At the lower end of a 35 kV bushing, inside the transformer's oil, something has to close the porcelain's mouth and steady the copper stem in it.

The porcelain ends in a flat ring, 60 mm inside and 115 mm outside. The stem is 12 mm thick and runs down its middle. Above the mouth it wears a paper sleeve 24 mm across. Below, a stack of disc springs, 28 mm across, sits on the stem and pushes up with 2.8 kN. Your part passes that force to the porcelain, and so keeps the bushing's top seal closed.

Oil must flow freely into the bushing through it while air leaves at the top. The stem is live, about 20 kV to earth, and live metal should not spread outward from it. Oil temperature runs from −20 to 100 °C. Three per transformer makes 300 a year.

Glass laminate insulates, stands hot oil and is strong in bending, so live metal ends at the springs. The disc is drilled and milled out of 8 mm sheet, which needs no tooling for 300 a year.

At 105 mm across it spans the 60 mm mouth and rests on 22 mm of porcelain all round, 5 mm inside the outer edge. The centre hole is 12.5 mm, a loose fit on the stem. The springs' force holds the disc in place on the porcelain.

Four 10 mm holes on a 46 mm circle let the oil in. They lie between 18 and 28 mm from the centre, so they clear both the springs and the sleeve and open fully into the mouth.

The weakest section runs through two of these holes and is 72.5 mm wide. Even with all the load taken at the stem, 1,400 N × 19 mm over 72.5 × 8²/6 gives 34 MPa, which is low for this laminate.

CAD program (build123d, mm):

```python
"""HV centring disc."""

from functools import cache
from math import cos, radians, sin
from build123d import *

HV_HOLE = 125
HV_BORE = 60
STEM_D = 12
CENTRING_T = 8


def polar(r, angle):
    return r * cos(radians(angle)), r * sin(radians(angle))


def circle_of(count, pcd, start=None):
    """Points on a pitch circle, astride the axes unless a start angle is given."""
    return [polar(pcd / 2, (180 / count if start is None else start) + k * 360 / count) for k in range(count)]


def cut_holes(holes):
    """Cuts (diameter, points) rows from the open sketch."""
    for d, points in holes:
        with Locations(*points):
            Circle(d / 2, mode=Mode.SUBTRACT)


def disc(d, t, inner=0, holes=()):
    """A disc, ring, bar or tube that stands on z = 0."""
    with BuildPart() as part:
        with BuildSketch():
            Circle(d / 2)
            if inner:
                Circle(inner / 2, mode=Mode.SUBTRACT)
            cut_holes(holes)
        extrude(amount=t)
    return part.part


@cache
def make_hv_centring_disc():
    return disc(HV_HOLE - 20, CENTRING_T, STEM_D + 0.5, [(10, circle_of(4, HV_BORE - 14))])


result = make_hv_centring_disc()
```
